- Sits on a quadcopter's rotor shaft between the upper bearing and the propeller. It stops the shaft from dropping and passes blows on the propeller to the bearing.
- Datum: top face of the bearing, z 0.
- Bearing: bronze bush, 2 mm bore, 4 mm outside, edges chamfered 0.12 mm.
- Shaft: 1.97 mm across below z 0, stepping down to 1.75 mm above it.
- Propeller hub: 4.1 mm across at its lower end, at z 4.7.
- A fixed cover surrounds the upper end with a 6.2 mm hole; do not touch it.
- It turns with the shaft at up to 6,000 rpm. In flight it lifts 0.5 mm clear, so it rubs only at start and stop.
- Pushing on a propeller by hand loads it with up to 35 N.
- 400,000 a year.

Acetal slides well on bronze for the short time they rub, and a moulded sleeve is cheap in this number.

The length is 4.7 mm, so the hub rests on the collar while the collar rests on the bearing. A blow then passes straight through and never loads the press fit. The outside is 3.75 mm at the ends, just under the bush's flat face. The ring of contact is π/4 x (3.75² - 2.24²) = 7.1 mm², so 35 N gives about 5 MPa.

The bore is 1.73 mm with six crush ribs 1.65 mm apart. They grip the 1.75 mm shaft by 0.1 mm without needing a precise bore. The shaft's step stops the collar at the right height.

The outside swells to 3.8 mm in the middle. The mould parts there and the gate sits there, so both end faces stay clean.

CAD program (CadQuery, mm):

```python
"""Collar."""

import math
import cadquery as cq

DRAFT = 0.6  # degrees, on the outside; the bore and its ribs are straight
SLOPE = math.tan(math.radians(DRAFT))
BLADE_HEIGHT = 82.6
HUB_BOTTOM = -9.4
GEAR_HEIGHT = 37.8
GEAR_HUB = 2.7
SHAFT_END = 1.75
BUSH_L = 2
END_FLOAT = 0.5
BUSH_HEIGHTS = (GEAR_HEIGHT + GEAR_HUB + END_FLOAT, 66.5)
COLLAR_HEIGHT = BUSH_HEIGHTS[1] + BUSH_L
COLLAR_D, COLLAR_L = 3.8, BLADE_HEIGHT + HUB_BOTTOM - COLLAR_HEIGHT  # from the shaft's shoulder to the hub, so that a blow on the hub goes straight to the bush
RIB_GRIP, RIB_PLAY, SNUG = 0.2, 0.04, 0.02  # pressed bores grip by crush ribs; between these a seat has play, and the collar is snug


def ribbed_bore(d, z0, z1, play=RIB_PLAY, grip=RIB_GRIP, ribs=6):
    """The room for a part d across, less the crush ribs that hold it."""
    rib_radius = 0.1 + d / 16
    plane = cq.Workplane("XY", origin=(0, 0, z0))
    rib_posts = (
        plane.polarArray((d - grip) / 2 + rib_radius, 180 / ribs, 360, ribs)
        .circle(rib_radius)
        .extrude(z1 - z0)
    )
    return plane.circle((d + play) / 2).extrude(z1 - z0).cut(rib_posts)


def make_collar():
    end_radius = (COLLAR_D - 0.05) / 2
    middle_radius = end_radius + SLOPE * COLLAR_L / 2
    return (
        cq.Workplane("XZ")
        .polyline([
            (0, 0),
            (end_radius, 0),
            (middle_radius, COLLAR_L / 2),
            (end_radius, COLLAR_L),
            (0, COLLAR_L),
        ])
        .close()
        .revolve(360, (0, 0, 0), (0, 1, 0))
        .cut(ribbed_bore(SHAFT_END, -1, COLLAR_L + 1, -SNUG, RIB_GRIP / 2))
    )


result = make_collar()
```
